Housing for a flat X-ray detector that hangs from a robot's flange. Datum: the flange's face and axis; the beam arrives from the front.

- It hangs from a neck whose foot is 70 below the flange, with four M8 threads 70 to either side, 18 behind and 6 in front of the axis. A 22 mm lead hole is on the axis.
- Panel 460 x 460 x 15, field 430 x 430, centre 346 below the flange on its axis; four M5 screws at 360 x 480, mounting plane 20 in front of the axis.
- Beside it an electronics unit, 80 x 140 and 86 deep, centred 282 to the left seen from the rear, two M4 screws 156 apart in the same plane.
- Only a 450 x 450 x 2 carbon sheet may lie before the field, flush with the front.
- The rear is closed by a flat, removable sheet. The electronics stand 28 out through an opening in it, under a box of their own.
- At the neck one more M5 screw from the rear, 8 to the right of the axis and 77 below the flange, holds the edges of this sheet and of the neck's cover.
- An M8 thread in the top, 194 to the right and 14 behind the axis, takes accessories.
- Room: 750 wide, 600 high, 80 deep without the electronics' box.
- The whole head, 20 kg, is held in any attitude.
- 60 a year.

Panel and electronics sit side by side and go in from the rear, so the case is a tray, 700 x 548 x 73. At 60 a year I sand-cast it in A356 and mill the faces that matter. Milling it from a block would turn most of the metal into chips.

The front floor is 6 thick. A window 438 x 438 is milled through it, with a step 2 deep for the carbon sheet. Its corners are rounded by 12, so a window of 430 would leave up to 5 of aluminium before each corner of the field. This one clears them by 0.7, and still leaves the sheet a ledge 6 wide. Draft of 1.2° makes the side walls about 5.5 at the rear rim and 8.5 at the floor. Bosses rise from the floor to the mounting plane, so one milling set-up levels panel and electronics. Thicker corners and edge bosses take the rear sheet's M5 screws. The edge boss on the right, as cast, stands only 0.75 from the panel, less than a sand casting may stray, so the panel might not go in. That boss's inner face is therefore milled back to 234 from the axis, from the rim to 2 past the mounting plane: this gives the panel 4 of room and leaves 3.5 of metal beside the thread.

All load goes through the top, which is 13 thick under the neck. Held flat, the head gives 20 × 9.81 × 0.276 = 54 Nm there. The worst placed are the two front M8 screws, 41 from the rear edge: alone they would carry 660 N each.

CAD program (build123d, mm):

```python
"""Detector case."""

from math import copysign
from typing import NamedTuple
from build123d import *

PITCH = {3: 0.5, 4: 0.7, 5: 0.8, 6: 1, 8: 1.25, 10: 1.5, 12: 1.75, 16: 2, 20: 2.5}
TAP_DRILL = {3: 2.5, 4: 3.3, 5: 4.2, 6: 5, 8: 6.8, 10: 8.5, 12: 10.2, 20: 17.5}
CLEARANCE = {3: 3.4, 4: 4.5, 5: 5.5, 6: 6.6, 8: 9, 10: 11, 12: 13.5, 16: 17.5, 20: 22}
COUNTERBORE = {4: 9, 5: 11, 6: 11, 8: 15, 10: 20, 12: 22, 20: 36}
LEAD_IN = 0.5
DRAFT = 1.2  # of the sand castings
ABOVE = Align.CENTER, Align.CENTER, Align.MIN
CENTRE = ((0, 0),)


def corners(a, b, centre=(0, 0)):
    return tuple((centre[0] + i * a, centre[1] + j * b) for i in (-1, 1) for j in (-1, 1))


class Holes(NamedTuple):
    """Round features from one level of a plane to another: drill, flat (counterbore), sink (countersunk), ream, bore (seat), tap (blind) or thread (through)."""
    plane: Plane
    spots: tuple
    d: float
    start: float
    end: float
    kind: str = "drill"

    @property
    def way(self):
        return 1 if self.end > self.start else -1

    @property
    def pilot_end(self):
        return self.end + self.way * 2 * PITCH[self.d]


class Pocket(NamedTuple):
    """An outline that is cleared from one level of a plane down to another."""
    plane: Plane
    outline: Sketch
    start: float
    end: float


class Bolts(NamedTuple):
    """Screws whose heads bear at one level, and which enter their threads at another."""
    plane: Plane
    spots: tuple
    size: int
    length: int
    head: float
    face: float
    kind: str = "Screw"
    stud: int = 0  # the way in of a spacer, whose shoulder bears on the face itself

    @property
    def way(self):
        return self.stud or (1 if self.face > self.head else -1)

    def on(self, plane):
        return self._replace(plane=plane)

    def clear(self, end=None):
        return Holes(self.plane, self.spots, CLEARANCE[self.size], self.head, self.face if end is None else end)

    def sunk(self, start):
        return Holes(self.plane, self.spots, COUNTERBORE[self.size], start, self.head, "flat")

    def tapped(self, through=None):
        if through is not None:
            return Holes(self.plane, self.spots, self.size, self.face, through, "thread")
        return Holes(self.plane, self.spots, self.size, self.face, self.head + self.way * (self.length + 1.6 * PITCH[self.size]), "tap")


def patch(a0, a1, b0, b1, r=0):
    """A rectangle between two limits each way, with corners of radius r."""
    with BuildSketch() as outline:
        with Locations(((a0 + a1) / 2, (b0 + b1) / 2)):
            Rectangle(abs(a1 - a0), abs(b1 - b0))
        if r:
            fillet(outline.vertices(), r)
    return outline.sketch


def rod(plane, d, start, end, spots=CENTRE, end_d=None, mode=Mode.ADD):
    """Cylinders or cones from one level of a plane to another."""
    low, high = (d, end_d or d) if end > start else (end_d or d, d)
    with Locations(plane.offset(min(start, end))), Locations(*spots):
        if low == high:
            Cylinder(low / 2, abs(end - start), align=ABOVE, mode=mode)
        else:
            Cone(low / 2, high / 2, abs(end - start), align=ABOVE, mode=mode)


def drawn(plane, outline, start, end, taper=0):
    """The solids of an outline drawn from one level of a plane to another, narrowing by its draft."""
    faces = [plane.offset(start).location * (face if face.normal_at().Z * (end - start) > 0 else -face) for face in outline.faces()]
    way = plane.z_dir * (end - start)
    return [Solid.extrude_taper(face, way, taper) if taper else Solid.extrude(face, way) for face in faces]


def prism(plane, outline, start, end, taper=0, mode=Mode.ADD):
    add(drawn(plane, outline, start, end, taper), mode=mode)


def drafted(plane, outline, parting, low, high, mode=Mode.ADD):
    """An outline on a casting's parting, drawn out to both sides with draft."""
    add(Part() + drawn(plane, outline, parting, low, DRAFT) + drawn(plane, outline, parting, high, DRAFT), mode=mode)


def machine(*features):
    """Cuts pockets and holes into the part that is being built."""
    for cut in features:
        if isinstance(cut, Pocket):
            prism(*cut, mode=Mode.SUBTRACT)
            continue
        if cut.kind == "sink":
            rod(cut.plane, 2 * cut.d + 1, cut.start - cut.way / 2, cut.start + cut.way * cut.d / 2, cut.spots, cut.d, Mode.SUBTRACT)
        rod(cut.plane, cut.d, cut.start, cut.end, cut.spots, mode=Mode.SUBTRACT)
        if cut.kind == "tap":
            rod(cut.plane, TAP_DRILL[cut.d], cut.end, cut.pilot_end, cut.spots, mode=Mode.SUBTRACT)
        if cut.kind == "bore":
            rod(cut.plane, cut.d + 2 * LEAD_IN, cut.start, cut.start + cut.way * LEAD_IN, cut.spots, cut.d, Mode.SUBTRACT)


LEAD_HOLE = 22
CASE_NEAR, CASE_FAR, CASE_TOP, CASE_H, CASE_R = -254, 446, -72, 548, 22
CASE_BACK, CASE_FRONT, CASE_WALL, PANEL_T = -35, 38, 6, 3.04
CASE_FOOT, FIELD_Z = CASE_TOP - CASE_H, CASE_TOP - CASE_H / 2
FIELD, FACE_SIZE, FACE_T = 430, 450, 2
WINDOW = FIELD + 8  # its rounded corners clear those of the field
NECK_H = 70
NECK_TOE = 190
CASE_BOLTS = Bolts(Plane.XY, corners(12, 70, (-6, 0)), 8, 25, -NECK_H - 13, -NECK_H)
NECK_SEAM_Y = -14
EYE_T = 2.5
EYE_SCREW = Bolts(Plane.YZ, ((NECK_SEAM_Y + 6, -77),), 5, 14, CASE_BACK - PANEL_T - EYE_T, CASE_BACK)  # its washer holds the edges of the rear sheet and of the neck's cover
PANEL_SPOTS = tuple((y, FIELD_Z + k * (CASE_H / 2 - 15)) for y in (CASE_NEAR + 14, CASE_FAR - 14) for k in (-1, 0, 1))
REAR_SCREWS = Bolts(Plane.YZ, PANEL_SPOTS, 5, 12, CASE_BACK - PANEL_T, CASE_BACK, "Button screw")
MODULE_X = 20
MODULE_BOLTS = Bolts(Plane.YZ, corners(180, 240, (0, FIELD_Z)), 5, 14, MODULE_X - 6, MODULE_X)
POD_AT = (282, FIELD_Z)
INTERFACE_BOLTS = Bolts(Plane.YZ, ((POD_AT[0], POD_AT[1] - 78), (POD_AT[0], POD_AT[1] + 78)), 4, 12, MODULE_X - 4, MODULE_X)
TOP_THREAD = Holes(Plane.XY, ((-14, CASE_NEAR + 60),), 8, CASE_TOP, CASE_TOP - CASE_WALL - 3, "thread")  # for accessories, blanked by a set screw


def case_casting():
    """A tray that opens to the rear, with bosses for panel, module and neck, parted at its floor."""
    rim, floor, wall = CASE_BACK - 2, CASE_FRONT - CASE_WALL, CASE_WALL + 1
    with BuildPart() as room:
        prism(Plane.YZ, patch(CASE_NEAR + wall, CASE_FAR - wall, CASE_FOOT + wall, CASE_TOP - wall, CASE_R - wall), rim, floor, DRAFT)
        fillet(room.faces().sort_by(Axis.X)[-1].edges(), 4)
        prism(Plane.YZ, patch(-95, 95, CASE_BOLTS.head - 3.5, CASE_TOP + 10, 8), floor, rim, DRAFT, Mode.SUBTRACT)
        for y, z in PANEL_SPOTS:
            below, above = (30 if way * (z - FIELD_Z) > 1 else 9.5 for way in (-1, 1))
            prism(Plane.YZ, patch(y - copysign(9.5, y), y + copysign(30, y), z - below, z + above, 8), floor, rim, DRAFT, Mode.SUBTRACT)
        rod(Plane.YZ, 18, floor, MODULE_X - 2, MODULE_BOLTS.spots + INTERFACE_BOLTS.spots, 16, Mode.SUBTRACT)
    with BuildPart() as casting:
        drafted(Plane.YZ, patch(CASE_NEAR, CASE_FAR, CASE_FOOT, CASE_TOP, CASE_R), floor, rim, CASE_FRONT)
        fillet(casting.faces().sort_by(Axis.X)[-1].edges(), CASE_WALL - 1)
        prism(Plane.YZ, patch(-126, NECK_TOE + 4, CASE_TOP - 5, -NECK_H + 3.5, 2), floor, rim, DRAFT)
        add(room.part, mode=Mode.SUBTRACT)
        prism(Plane.YZ, patch(4 - WINDOW / 2, WINDOW / 2 - 4, FIELD_Z - WINDOW / 2 + 4, FIELD_Z + WINDOW / 2 - 4, 10), CASE_FRONT, floor, DRAFT, Mode.SUBTRACT)
    return casting.part


CASE_CUTS = (
    Pocket(Plane.YZ, patch(CASE_NEAR - 20, CASE_FAR + 20, CASE_FOOT - 20, CASE_TOP + 30, 10), CASE_BACK - 2, CASE_BACK), REAR_SCREWS.tapped(), EYE_SCREW.tapped(),
    Pocket(Plane.YZ, patch(-145, NECK_TOE + 23, -NECK_H, -NECK_H + 30, 10), CASE_BACK, CASE_FRONT - 5),
    Pocket(Plane.YZ, patch(-92, 92, CASE_BOLTS.head - 30, CASE_BOLTS.head, 10), CASE_BACK, 16),
    Holes(Plane.YZ, MODULE_BOLTS.spots + INTERFACE_BOLTS.spots, 19, MODULE_X - 2, MODULE_X, "flat"), MODULE_BOLTS.tapped(), INTERFACE_BOLTS.tapped(),
    Pocket(Plane.YZ, patch(-FACE_SIZE / 2 - 0.3, FACE_SIZE / 2 + 0.3, FIELD_Z - FACE_SIZE / 2 - 0.3, FIELD_Z + FACE_SIZE / 2 + 0.3, 12), CASE_FRONT + 1, CASE_FRONT - FACE_T),
    Pocket(Plane.YZ, patch(-WINDOW / 2, WINDOW / 2, FIELD_Z - WINDOW / 2, FIELD_Z + WINDOW / 2, 12), CASE_FRONT - FACE_T, CASE_FRONT - CASE_WALL - 1),
    Pocket(Plane.YZ, patch(-234, -220, FIELD_Z - 15, FIELD_Z + 15), CASE_BACK, MODULE_X + 2),  # the right edge boss, milled back to give the panel 4 of room
)
CASE_HOLES = (Holes(Plane.XY, CASE_BOLTS.spots, CLEARANCE[8], -NECK_H, CASE_BOLTS.head), Holes(Plane.XY, CENTRE, LEAD_HOLE, -NECK_H, CASE_BOLTS.head), TOP_THREAD)

with BuildPart() as case:
    add(case_casting())
    machine(*CASE_CUTS, *CASE_HOLES)

result = case.part
```
